Design the oil-tight case of a shaft-mounted conveyor gear motor, with x from the front output bearing's outer face toward the motor, y across and z up from the output axis. It holds three bearing pairs: 80 mm from x 0 to 104 on the output axis, 42 mm from 13 to 101 at y -31.2, z 92.5, and 42 mm from 14 to 96 at y 21.1, z 73.6; their wheels are 128.7, 68.3 and 89.2 mm across, and a motor with a 60 mm spigot, four M6 studs on a 118 mm circle and a 25.8 mm pinion meets it at x 111, z 125 and must come off without draining. A crosswise bolt at x 24.5, z 170 holds 470 Nm in a 14 mm eye 10 to 12 mm thick; 5,000 a year get hosed down, in 180 mm width and 85 mm below the axis.

Three pairs of bearings have to line up. A case split across the shafts would have its bores machined over a joint, so this is one sand casting in iron, bored in one clamping. The wheels enter through a 65 x 131 mm opening below, which leaves the largest 1.15 mm at each side. The pinion shafts enter through their 42 mm front bores.

The motor's pinion draws out through a 30 mm hole whose lowest point is at z 110. The oil level port is at z 86, so nothing runs out.

The reaction is 470 Nm / 0.17 m = 2.8 kN along the bolt, and it bends the lug sideways. Even if only the lug's root at the step behind it held, 2.8 kN x 22.5 mm on a section of 56 x 11.6 mm would give about 50 MPa. Iron stands that, so the lug is cast on. With its draft the eye is 10.8 mm thick at the hole.

CAD program (CadQuery, mm):

```python
"""Housing. Here x starts at the outer face of the front wall, so each x is 16 mm less than in the brief."""

import math
import cadquery as cq

DRAFT = 1
BREAK = 0.5  # chamfer on turned edges
PITCH = {2.5: 0.45, 4: 0.7, 5: 0.8, 6: 1, 10: 1, 12: 1.5, 25: 1.5}


def polar(radius, angle, centre=(0, 0)):
    return centre[0] + radius * math.cos(math.radians(angle)), centre[1] + radius * math.sin(math.radians(angle))


def heading(a, b):
    return math.degrees(math.atan2(b[1] - a[1], b[0] - a[0]))


class Ring:
    def __init__(self, bore, outer, width):
        self.bore, self.outer, self.width = bore, outer, width


class Clip:
    def __init__(self, thick, groove, slot, lug, back, hole, gap):
        self.thick, self.groove, self.slot = thick, groove, slot
        self.lug, self.back, self.hole, self.gap = lug, back, hole, gap


class Gear:
    def __init__(self, module, teeth, shift, hand, x, width):
        self.module, self.teeth, self.shift = module, teeth, shift
        self.hand, self.x, self.width = hand, x, width


class Hub:
    def __init__(self, d, front, rear):  # how far it stands out of the toothed rim
        self.d, self.front, self.rear = d, front, rear


OUTPUT_BEARING = Ring(50, 80, 16)
FIRST_BEARING = Ring(15, 42, 13)
TAPER_BEARING = Ring(15, 42, 14.25)  # 30302
OUTPUT_SEAL = Ring(50, 80, 8)
CAP = Ring(37, 42, 7)
REAR_CAP = Ring(17, 22, 7)
OUTPUT_SHIM = Ring(63, 79.8, 1)
SHIM = Ring(30, 41.8, 1)
O_RING_BORE, O_RING_CORD, O_RING_SEAT = 45, 3, 1.8  # under the motor's nose, squeezed to 2.3
CLIP_80 = Clip(2.5, 83.5, 2.65, 8.5, 7, 3, 10)
CLIP_42 = Clip(1.75, 44.5, 1.85, 5.9, 4.1, 2.5, 7)
HELIX = 15
MOTOR_PINION, FIRST_WHEEL = Gear(1, 23, 0, 1, 58, 11), Gear(1, 64, 0, -1, 58, 10)
FIRST_PINION, SECOND_WHEEL = Gear(1.25, 19, 0, -1, 43, 15), Gear(1.25, 67, 0, 1, 45, 12)
SECOND_PINION, OUTPUT_WHEEL = Gear(2, 13, 0.4, 1, 13, 32), Gear(2, 61, -0.4, -1, 14, 30)
FIRST_HUB = Hub(30, 0, 4)
SECOND_HUB = Hub(40, 0, 8.75)


def pitch_radius(gear):
    return gear.module * gear.teeth / math.cos(math.radians(HELIX)) / 2


def apex(a, from_a, b, from_b):
    """The axis that keeps its centre distance from both a and b."""
    span = math.dist(a, b)
    return polar(from_a, heading(a, b) - math.degrees(math.acos((from_a**2 + span**2 - from_b**2) / (2 * from_a * span))), a)


OUTPUT_AXIS, MOTOR_AXIS, SECOND_ANGLE = (0, 0), (0, 125), 74
SECOND_AXIS = polar(pitch_radius(SECOND_PINION) + pitch_radius(OUTPUT_WHEEL), SECOND_ANGLE)
FIRST_AXIS = apex(MOTOR_AXIS, pitch_radius(MOTOR_PINION) + pitch_radius(FIRST_WHEEL), SECOND_AXIS, pitch_radius(FIRST_PINION) + pitch_radius(SECOND_WHEEL))
LENGTH, HALF, BOTTOM, TOP, CROWN_Z, EDGE_R = 91, 75, -65.5, 191, 121, 3
PARTING_X, BAND_W, BAND_H = 42.5, 9, 0.8
STEP_X, RIDGE_Z, ROOF_SLOPE, ROOF_FALL = 31, 134, 8, 15
LUG_X, LUG_T, LUG_R, LUG_CHIN_Z, LUG_NECK_Z, LUG_HOLE, LUG_HOLE_AT = -8, 12, 18, 154, 146, 14, (8.5, 170)
HUB_X, REAR_HUB_X, HUB_D = -33, 105, 104
BOSS_X, BOSS_D, BOSS_DROP, BOSS_WAIST, BOSS_WAIST_R, BOSS_BLEND = -14, 52, 1, 22, 5, 1.5  # the drop thickens the rims toward the hub
PADS_Z, PAD_H, PAD_HALF = (-52, 64), 21, 78.3
MOTOR_FACE_X, FLANGE_D, RECESS_D, RECESS_DEPTH, PINION_HOLE = 95, 132, 60, 3, 30
O_RING_X = MOTOR_FACE_X - RECESS_DEPTH - O_RING_SEAT
STUD_AT = [polar(59, 90 * k) for k in range(4)]
STUD_IN = 7.5
WALL, ROOM_HALF, ROOM_TOP, FRONT_SEAT_X, REAR_SEAT_X, SEAT_BOSS_D = 7, 68.5, 179, 10, 70, 58
MOUTH, MOUTH_R, MOUTH_STOCK, SILL_H = (65, 131), 11, 2, 16  # the milled opening for the wheels
RELIEF_D = 36
CAGE_ROOM = 2
REAR_CAP_BOSS = 30
VENT_X, VENT_Z, SPOT_D = 44, 189.5, 18
DRAIN_AT, PORT_X, PORT_BOSS_D = (47, BOTTOM + 9.5), LENGTH - 1.5, 24  # through the sill, at the floor of the sump
LEVEL_AT, LEVEL_WALL = (70.5, 73, 86), 11  # oil up to this hole wets all three wheels and their bearings
COVER_THREAD = 12
COVER_SCREWS = [(x, y) for x in (-39.5, 39.5) for y in (-67.5, -22.5, 22.5, 67.5)]
FRONT_BEARING_X = FRONT_SEAT_X - FIRST_BEARING.width
FIRST_REAR_X = FIRST_WHEEL.x + FIRST_WHEEL.width + FIRST_HUB.rear
SECOND_REAR_X = SECOND_WHEEL.x + SECOND_WHEEL.width + SECOND_HUB.rear
FIRST_FLOOR_X, SECOND_FLOOR_X = FIRST_REAR_X + FIRST_BEARING.width, SECOND_REAR_X + TAPER_BEARING.width
FRONT_CLIP_X = FRONT_BEARING_X - SHIM.width - CLIP_42.thick
REAR_SEATS = [(FIRST_AXIS, FIRST_FLOOR_X, 1), (SECOND_AXIS, SECOND_FLOOR_X, CAGE_ROOM)]  # axis, shoulder, depth of the relief
OUTPUT_BEARINGS_X = (-16, 72)
OUTPUT_CLIPS_X = (OUTPUT_BEARINGS_X[0] - OUTPUT_SHIM.width - CLIP_80.thick, OUTPUT_BEARINGS_X[1] + OUTPUT_BEARING.width)
OUTPUT_GROOVES_X = (OUTPUT_CLIPS_X[0], OUTPUT_CLIPS_X[1] + CLIP_80.thick - CLIP_80.slot)
CAST_ROUND = 1.2


def revolved(points):
    """A solid about Z from (radius, z) points."""
    return cq.Workplane("XZ").polyline(points).close().revolve(360, (0, 0, 0), (0, 1, 0))


def tapped(d, depth):
    """A blind tapped hole down from z = 0, with the drill's run-out and point."""
    core, drilled = (d - PITCH[d]) / 2, depth + 1.5 * PITCH[d]
    return revolved([(0, 0), (0, -drilled - 0.6 * core), (core, -drilled), (core, -depth), (d / 2, -depth), (d / 2, 0)])


def lead_in(d, side=BREAK):
    """The 30 degree chamfer at the mouth of a bore that runs up from z = 0."""
    return revolved([(0, 0), (d / 2 + side, 0), (d / 2 - side, 2 * side * math.sqrt(3)), (0, 2 * side * math.sqrt(3))])


def station(x, axis=OUTPUT_AXIS, facing=1):
    return cq.Plane((x, *axis), (0, 1, 0), (facing, 0, 0))


def placed(body, plane, points=((0, 0),)):
    """Copies of a body, stood on a plane at the given points."""
    return cq.Workplane().newObject([body.val().moved(cq.Location(plane) * cq.Location((x, y, 0))) for x, y in points])


def drafted(section, *lengths):
    """A solid that runs along X from its section by each length and narrows with the draft."""
    wire = section.val()
    parts = []
    for length in lengths:
        inset = abs(length) * math.tan(math.radians(DRAFT))
        end = wire.offset2D(-inset, "intersection")[0].moved(cq.Location((length, 0, 0)))
        parts.append(cq.Solid.makeLoft([wire, end]))
    return cq.Workplane().newObject(parts).combine()


def housing_outline(x, half, bottom, top):
    flat = math.sqrt(half**2 - (top - CROWN_Z) ** 2)
    middle = polar(half, math.degrees(math.asin((top - CROWN_Z) / half)) / 2, (0, CROWN_Z))
    return (
        cq.Workplane(station(x))
        .moveTo(-half, CROWN_Z)
        .lineTo(-half, bottom)
        .lineTo(half, bottom)
        .lineTo(half, CROWN_Z)
        .threePointArc(middle, (flat, top))
        .lineTo(-flat, top)
        .threePointArc((-middle[0], middle[1]), (-half, CROWN_Z))
        .close()
    )


def above_roof(inset):
    """What lies before the step and above the two sloping shoulders."""
    ridge, reach = RIDGE_Z - inset * 0.8, 100
    eaves = ridge - reach * math.tan(math.radians(ROOF_SLOPE))
    section = (
        cq.Workplane(station(STEP_X + inset))
        .polyline([(-reach, eaves), (0, ridge), (reach, eaves), (reach, ridge + reach), (-reach, ridge + reach)])
        .close()
        .val()
    )
    fall = cq.Vector(-math.cos(math.radians(ROOF_FALL)), 0, -math.sin(math.radians(ROOF_FALL)))
    return cq.Workplane(obj=cq.Solid.extrudeLinear(cq.Face.makeFromWires(section), fall * reach))


def torque_lug():
    height = TOP - CROWN_Z + 5
    lug = drafted(cq.Workplane(station(PARTING_X, (0, TOP - 0.5 - height / 2))).rect(LUG_T, height), LUG_X - PARTING_X)
    lug = lug.edges(cq.selectors.NearestToPointSelector((LUG_X, 0, TOP))).fillet(LUG_R)
    lug = lug.cut(
        cq.Workplane("XZ")
        .polyline([(LUG_X, LUG_CHIN_Z), (LUG_X, 0), (0.5, 0), (0.5, LUG_NECK_Z)])
        .close()
        .extrude(LUG_T, both=True)
    )
    return (
        lug.edges()
        .filter(lambda e: abs(e.Center().y) > 1 and e.Center().x < STEP_X and e.Center().z > CROWN_Z)
        .fillet(2)
    )


def boss(d, height, foot, edge):
    """A drafted round boss with a fillet at its foot and a rounded edge."""
    sin, cos = math.sin(math.radians(DRAFT)), math.cos(math.radians(DRAFT))
    root, rim = d / 2 + height * sin / cos, d / 2
    # from the sharp corners to where the rounds begin
    foot_run, edge_run = [r * math.tan(math.radians(90 - DRAFT) / 2) for r in (foot, edge)]
    return (
        cq.Workplane("XZ")
        .moveTo(0, -2)
        .lineTo(root + foot, -2)
        .lineTo(root + foot, 0)
        .lineTo(root + foot_run, 0)
        .tangentArcPoint((root - foot_run * sin, foot_run * cos), relative=False)
        .lineTo(rim + edge_run * sin, height - edge_run * cos)
        .tangentArcPoint((rim - edge_run, height), relative=False)
        .lineTo(0, height)
        .close()
        .revolve(360, (0, 0, 0), (0, 1, 0))
    )


def twin_boss():
    """The bosses of the two intermediate shafts, as one flat figure of eight."""
    (y1, z1), (y2, z2) = FIRST_AXIS, SECOND_AXIS
    half_span, waist = math.dist(FIRST_AXIS, SECOND_AXIS) / 2, BOSS_WAIST / 2
    lean = math.asin((waist + BOSS_WAIST_R) / (BOSS_D / 2 + BOSS_WAIST_R))
    neck = half_span - (BOSS_D / 2 + BOSS_WAIST_R) * math.cos(lean)  # half the straight part of the waist
    x, y = half_span - BOSS_D / 2 * math.cos(lean), BOSS_D / 2 * math.sin(lean)  # where the waist's fillets touch the circles
    eight = (
        cq.Workplane(cq.Plane((1, (y1 + y2) / 2, (z1 + z2) / 2 - BOSS_DROP), (0, y2 - y1, z2 - z1), (1, 0, 0)))
        .moveTo(-neck, -waist)
        .lineTo(neck, -waist)
        .tangentArcPoint((x, -y), relative=False)
        .tangentArcPoint((x, y), relative=False)
        .tangentArcPoint((neck, waist), relative=False)
        .lineTo(-neck, waist)
        .tangentArcPoint((-x, y), relative=False)
        .tangentArcPoint((-x, -y), relative=False)
        .tangentArcPoint((-neck, -waist), relative=False)
        .close()
    )
    return drafted(eight, BOSS_X - 1).faces("<X").edges().fillet(CAST_ROUND)


def is_cast_edge(edge):
    """The edges of the two ends, the roof and the step, but not the valley between roof and step."""
    centre = edge.Center()
    at_end = edge.BoundingBox().xmax < STEP_X + 1 or centre.x > LENGTH - 1
    valley = abs(centre.x - STEP_X) < 1 and centre.z < RIDGE_Z
    return centre.z > BOTTOM and at_end and not valley


def housing_outside():
    body = drafted(housing_outline(PARTING_X, HALF, BOTTOM - 4, TOP), -PARTING_X, LENGTH - PARTING_X)
    body = body.cut(above_roof(0))
    body = body.edges().filter(is_cast_edge).fillet(EDGE_R - 1)
    # the fettled band on the parting line
    body = body.union(drafted(housing_outline(PARTING_X, HALF + BAND_H, PADS_Z[0], TOP - 0.2), -BAND_W / 2, BAND_W / 2))
    pad = drafted(
        cq.Workplane(station(PARTING_X)).rect(14 - 2 * 2.5, PAD_H + 1.5 - 2 * 2.5).offset2D(2.5),
        0.3 - PARTING_X,
        LENGTH - 0.3 - PARTING_X,
    )
    pad = pad.faces("<X or >X").edges().fillet(1.2)
    for side in (-1, 1):
        for z in PADS_Z:
            body = body.union(pad.translate((0, side * (PAD_HALF - 7), z)))

    body = body.union(torque_lug())
    # the lug's feet on the roof and on the step
    feet = [
        body.edges(cq.selectors.NearestToPointSelector((x, y, z))).val()
        for y in (-LUG_T / 2, LUG_T / 2)
        for x, z in ((STEP_X / 2, RIDGE_Z - 5), (STEP_X, (RIDGE_Z + TOP) / 2))
    ]
    body = body.newObject(feet).fillet(EDGE_R)

    body = body.union(twin_boss())
    body = body.edges(cq.selectors.BoxSelector((-0.1, -60, 40), (0.1, 50, 118), boundingbox=True)).fillet(BOSS_BLEND)
    body = body.union(placed(boss(HUB_D, -HUB_X, 5, 2.5), station(0, facing=-1)))
    body = body.union(placed(boss(HUB_D, REAR_HUB_X - LENGTH, 2.5, 2.5), station(LENGTH)))

    depth = MOTOR_FACE_X - LENGTH + EDGE_R
    spread = depth * math.tan(math.radians(DRAFT))
    # the motor face runs on round the lower rear cap
    for axis, r in ((MOTOR_AXIS, FLANGE_D / 2 - 1.2), (SECOND_AXIS, REAR_CAP_BOSS / 2)):
        flange = revolved([(0, 0), (r, 0), (r + spread, depth), (0, depth)])
        body = body.union(placed(flange, station(MOTOR_FACE_X, axis, -1)))
    return body


CAP_SEATS = {CAP: [station(BOSS_X, axis) for axis, *_ in REAR_SEATS], REAR_CAP: [station(MOTOR_FACE_X, axis, -1) for axis, *_ in REAR_SEATS]}


def housing_room():
    """The cored oil room, open at the bottom"""
    room = housing_outline(WALL, ROOM_HALF, BOTTOM + SILL_H, ROOM_TOP).extrude(LENGTH - 2 * WALL)
    room = room.faces("<X or >X").edges().fillet(EDGE_R)
    room = room.cut(above_roof(WALL))
    room = room.union(
        cq.Workplane("XY", origin=(LENGTH / 2, 0, BOTTOM - 5))
        .rect(*[side - 2 * MOUTH_STOCK for side in MOUTH])
        .extrude(SILL_H + 10)
        .edges("|Z")
        .fillet(MOUTH_R - MOUTH_STOCK)
    )
    for axis in (FIRST_AXIS, SECOND_AXIS):
        room = room.cut(placed(boss(SEAT_BOSS_D, FRONT_SEAT_X - WALL, 1.5, 1), station(WALL, axis)))
    for axis, d in ((FIRST_AXIS, SEAT_BOSS_D), (SECOND_AXIS, SEAT_BOSS_D), (OUTPUT_AXIS, OUTPUT_BEARING.outer + 16)):
        room = room.cut(placed(boss(d, LENGTH - WALL - REAR_SEAT_X, 2.5, 2), station(LENGTH - WALL, axis, -1)))
    funnel = revolved([(0, 0), (CAP.outer / 2 + 2, 0), (CAP.outer / 2 - 2, 4), (0, 4)])
    for axis in (FIRST_AXIS, SECOND_AXIS):  # cast funnels lead the rear bearings in
        room = room.union(placed(funnel, station(REAR_SEAT_X - 1, axis)))
    port_boss = boss(PORT_BOSS_D, 5, 2, 2)
    room = room.cut(placed(port_boss, station(LENGTH - WALL, MOTOR_AXIS, -1), STUD_AT[::2]))  # they keep the stud holes out of the oil
    room = room.cut(placed(port_boss, station(LENGTH - WALL, DRAIN_AT, -1)))
    level_boss = boss(PORT_BOSS_D - 3, ROOM_HALF - LEVEL_AT[1] + LEVEL_WALL, 2, 2)
    return room.cut(placed(level_boss, cq.Plane((LEVEL_AT[0], ROOM_HALF, LEVEL_AT[2]), (1, 0, 0), (0, -1, 0))))


housing = housing_outside().cut(housing_room())
underside = cq.Workplane("XY", origin=(LENGTH / 2, 0, BOTTOM))
housing = housing.cut(underside.rect(2 * LENGTH, 4 * HALF).extrude(-10))
housing = housing.cut(
    cq.Workplane("XY", origin=(LENGTH / 2, 0, BOTTOM)).rect(*MOUTH).extrude(SILL_H + BREAK).edges("|Z").fillet(MOUTH_R)
)

bores = [(OUTPUT_AXIS, OUTPUT_BEARING.outer, HUB_X, REAR_HUB_X), (MOTOR_AXIS, PINION_HOLE, REAR_SEAT_X, MOTOR_FACE_X),
         (MOTOR_AXIS, RECESS_D, MOTOR_FACE_X - RECESS_DEPTH, MOTOR_FACE_X), (MOTOR_AXIS, O_RING_BORE + 2 * O_RING_CORD, O_RING_X, MOTOR_FACE_X)]
bores += [(OUTPUT_AXIS, CLIP_80.groove, x, x + CLIP_80.slot) for x in OUTPUT_GROOVES_X]
for axis, floor, relief in REAR_SEATS:
    bores += [(axis, CAP.outer, BOSS_X, floor), (axis, REAR_CAP.outer, floor, MOTOR_FACE_X)]
    bores += [(axis, RELIEF_D, floor, floor + relief), (axis, CLIP_42.groove, FRONT_CLIP_X, FRONT_CLIP_X + CLIP_42.slot)]
bores += [(DRAIN_AT, 12, REAR_SEAT_X, PORT_X), (DRAIN_AT, SPOT_D, PORT_X, PORT_X + 2)]  # drain and level ports are M12x1.5, for DIN 908 plugs
for axis, d, start, end in bores:
    housing = housing.cut(cq.Workplane(station(start, axis)).circle(d / 2).extrude(end - start))

for seat in (station(HUB_X), station(REAR_HUB_X, facing=-1)):
    housing = housing.cut(placed(lead_in(OUTPUT_SEAL.outer, 2 * BREAK), seat))
for cap, seats in CAP_SEATS.items():
    for seat in seats:
        housing = housing.cut(placed(lead_in(cap.outer), seat))

housing = housing.cut(placed(tapped(6, STUD_IN + 1.5), station(MOTOR_FACE_X, MOTOR_AXIS), STUD_AT))
housing = housing.cut(placed(tapped(6, COVER_THREAD), cq.Plane((LENGTH / 2, 0, BOTTOM), (1, 0, 0), (0, 0, -1)), COVER_SCREWS))
housing = (
    housing.copyWorkplane(cq.Workplane("XY", origin=(VENT_X, 0, TOP)))
    .pushPoints([(0, 0)])
    .cboreHole(10, SPOT_D, TOP - VENT_Z, TOP - ROOM_TOP)  # M10x1
)
housing = (
    housing.copyWorkplane(cq.Workplane(cq.Plane((LEVEL_AT[0], LEVEL_AT[1] + EDGE_R, LEVEL_AT[2]), (1, 0, 0), (0, 1, 0))))
    .pushPoints([(0, 0)])
    .cboreHole(12, SPOT_D, EDGE_R, LEVEL_WALL + EDGE_R)
)
housing = housing.cut(cq.Workplane("XZ").pushPoints([LUG_HOLE_AT]).circle(LUG_HOLE / 2).extrude(LUG_T, both=True))

result = housing
```
